This piece closes the tail end of a 95 kg quadcopter's frame and carries both rear arms. Datum: middle of the craft at the rails' mid-height; y aft, z up.

- Rails: hollow, 30 × 56 mm, wall 2, at x ±157, ending at y 290. M5 cross holes at y 257 and 279, z 8.
- Arm hinges: flat faces centred at (±150, 330, 0), turned 40° aft from sideways. Each has a 25 mm locating boss, through which the arm's leads pass, and four M8 screws on 32 × 30 mm, rolled 13° with the forward side up. They enter 15 mm and are drawn to 20 kN.
- Legs: M6 from below at x ±161, y 266 and 299.
- Tail shell: M4 from below at x ±30 and ±78, y 343; a 2.9 mm tapping screw from above at x 0.
- Four 28 mm cable ways along y, at x ±37 and ±74, z 0.
- Load: 540 N up, 816 mm out from each hinge face.
- No welding. 300 a year.

Each arm brings 540 N × 0.816 m = 441 N·m into a corner, so the corners stay solid but for the leads' bore and the screw holes, and the middle is emptied. I mill the piece from 6061-T6 plate in three set-ups and drill the slanted holes and the M5 cross holes in a jig.

The 27 mm deep beam is pocketed from the front. That leaves a 3 mm web for the cable ways, a 3 mm top, and an 8 mm floor in which the shell's M4 screws find their thread. Gussets of 28 mm lead the corners into the beam. Pocket corners have R7 for the cutter.

At 20 kN an M8 screw loads its thread cylinder with 20,000 / (π × 8 × 15) = 53 MPa, which 6061 bears.

Spigots 50 mm long enter the rails with 0.25 mm all round for epoxy, and the M5 bolts cross them. They are hollowed from the end, deeper above the leg's screw, where its thread leaves room.

The part in CadQuery (millimetres):

```python
"""Rear frame."""

from math import cos, radians, sin, tan
import cadquery as cq

SIDES = (1, -1)
PITCH = {3: 0.5, 4: 0.7, 5: 0.8, 6: 1, 8: 1.25}  # ISO metric coarse
CLEAR = {3: 3.4, 4: 4.5, 5: 5.5, 6: 6.6, 8: 9}  # ISO 273 medium
PILOT = {2.9: 2.3, 3.5: 2.8, 4.2: 3.3}  # for thread-forming screws
RAIL_X, RAIL_W, RAIL_H, RAIL_T, RAIL_END = 157, 30, 56, 2, 290
RAIL_IN, RAIL_OUT = RAIL_X - RAIL_W / 2, RAIL_X + RAIL_W / 2
BEAM_IN, BEAM_OUT, BEAM_WEB, GUSSET = 330, 357, 3, 28
BEAM_POCKET, BEAM_FLOOR, BEAM_POCKET_R = 224, 8, 7
ARM_WAY_X, FEED_WAY_X, WAY_D = 74, 37, 25
BEAM_WAYS = (ARM_WAY_X, -ARM_WAY_X, FEED_WAY_X, -FEED_WAY_X)
SPIGOT_L, SPIGOT_PLAY, SPIGOT_POCKET = 50, 0.25, 12  # bonded with epoxy, whose gap takes up the extrusion's tolerance
SPIGOT_CORE = (9, 26, 44)  # above the leg's screw the pocket goes deeper: its middle, height and depth
RAIL_BOLTS, RAIL_BOLT_UP = (257, 279), 8
GROMMET = 3  # a way's hole is so much wider than its bore
TUB_SCREWS_X = (-78, -30, 30, 78)
TUB_SCREW_Y = 343
HINGE_X = 176
HINGE_Y = 352
ARM_ANGLE = 40
ROLL = 13  # rear arms fold up
FORK_BACK = -34
FORK_SCREW = (16, 15)  # four M8 10.9 on hardened washers, drawn to 20 kN; full thrust pulls 12 kN at the one beside the pin
LEG_X = 161
LEG_SCREWS_Y = (266, 299)
BEAM_SCREW = (0, 343)  # draws the tail shell's cover down on the beam


def tap_drill(d):
    return round(d - PITCH[d], 1)


def tapped(d, thread, depth):
    """A tapped hole with its drill point, going up from the origin."""
    r = tap_drill(d) / 2
    return (
        cq.Workplane("XZ")
        .polyline([(0, 0), (d / 2, 0), (d / 2, thread), (r, thread), (r, depth), (0, depth + r / tan(radians(59)))])
        .close()
        .revolve(360, (0, 0, 0), (0, 1, 0))
    )


def both(half):
    """A whole outline from its half on the plus side of the first coordinate."""
    return [*half, *((-a, b) for a, b in reversed(half))]


def rounded(y, centres, width, height, r, length):
    """Blocks with rounded corners, from y towards the front."""
    return (
        cq.Workplane("XZ", origin=(0, y, 0))
        .pushPoints(centres)
        .rect(width, height)
        .extrude(length)
        .edges("|Y")
        .fillet(r)
    )


FORK_SCREWS = [(a * FORK_SCREW[0], b * FORK_SCREW[1]) for a in SIDES for b in SIDES]

face_x = HINGE_X + FORK_BACK * cos(radians(ARM_ANGLE))
face_y = HINGE_Y + FORK_BACK * sin(radians(ARM_ANGLE))
slant = tan(radians(ARM_ANGLE))
gusset = [(RAIL_IN - GUSSET * slant, BEAM_IN), (RAIL_IN, BEAM_IN - GUSSET)]
plan = [
    *gusset,
    (RAIL_IN, RAIL_END),
    (RAIL_OUT, RAIL_END),
    (RAIL_OUT, face_y - (RAIL_OUT - face_x) / slant),
    (face_x - (BEAM_OUT - face_y) * slant, BEAM_OUT),
]
wall = RAIL_T + SPIGOT_PLAY
spigot_w, spigot_h = RAIL_W - 2 * wall, RAIL_H - 2 * wall
spigot_end = RAIL_END - SPIGOT_L

# Beam with its gussets
part = (
    cq.Workplane("XY")
    .polyline(both(plan))
    .close()
    .extrude(RAIL_H / 2, both=True)
    .edges("|Z")
    .filter(lambda e: abs(e.Center().x) < RAIL_X and RAIL_END + 1 < e.Center().y < BEAM_IN + 1)
    .fillet(10)
)

# Spigots for the rails
rails = [(RAIL_X, 0), (-RAIL_X, 0)]
spigots = rounded(RAIL_END, rails, spigot_w, spigot_h, 1, SPIGOT_L).faces("<Y").edges().chamfer(0.5)
part = part.union(spigots)
part = part.cut(rounded(spigot_end, rails, spigot_w - 6, spigot_h - 6, BEAM_POCKET_R, -SPIGOT_POCKET))
cores = [(side * RAIL_X, SPIGOT_CORE[0]) for side in SIDES]
part = part.cut(rounded(spigot_end, cores, spigot_w - 7, SPIGOT_CORE[1], BEAM_POCKET_R, -SPIGOT_CORE[2]))

# Beam pocket and the ways through its web
part = part.cut(
    rounded(
        BEAM_IN,
        [(0, (BEAM_FLOOR - BEAM_WEB) / 2)],
        BEAM_POCKET,
        RAIL_H - BEAM_FLOOR - BEAM_WEB,
        BEAM_POCKET_R,
        BEAM_IN - BEAM_OUT + BEAM_WEB,
    )
)
part = part.cut(
    cq.Workplane("XZ", origin=(0, BEAM_IN, 0))
    .pushPoints([(x, 0) for x in BEAM_WAYS])
    .circle((WAY_D + GROMMET) / 2)
    .extrude(BEAM_IN - BEAM_OUT)
)

# Screws from above and below
part = part.cut(
    cq.Workplane("XY", origin=(0, 0, RAIL_H / 2))
    .pushPoints([BEAM_SCREW])
    .circle(PILOT[2.9] / 2)
    .extrude(-BEAM_WEB)
)
part = part.cut(
    cq.Workplane("XY", origin=(0, 0, -RAIL_H / 2))
    .pushPoints([(x, TUB_SCREW_Y) for x in TUB_SCREWS_X])
    .circle(4 / 2)
    .extrude(BEAM_FLOOR)
)
leg_screw = tapped(6, 12, 12 + 4 * PITCH[6])
for side in SIDES:
    for y in LEG_SCREWS_Y:
        part = part.cut(leg_screw.translate((side * LEG_X, y, -RAIL_H / 2 + (wall if y < RAIL_END else 0))))

# Bolts across the rails
part = part.cut(
    cq.Workplane("YZ")
    .pushPoints([(y, RAIL_BOLT_UP) for y in RAIL_BOLTS])
    .circle(CLEAR[5] / 2)
    .extrude(RAIL_OUT, both=True)
)

# Way and screws of each arm's fork
fork = cq.Workplane("YZ").circle(WAY_D / 2).extrude(-30)
fork_screw = tapped(8, 17.5, 20).rotate((0, 0, 0), (0, 1, 0), -90)
for y, z in FORK_SCREWS:
    fork = fork.union(fork_screw.translate((0, y, z)))
fork = (
    fork.rotate((0, 0, 0), (1, 0, 0), -ROLL)
    .rotate((0, 0, 0), (0, 0, 1), ARM_ANGLE)
    .translate((face_x, face_y, 0))
)
part = part.cut(fork).cut(fork.mirror("YZ"))

result = part
```
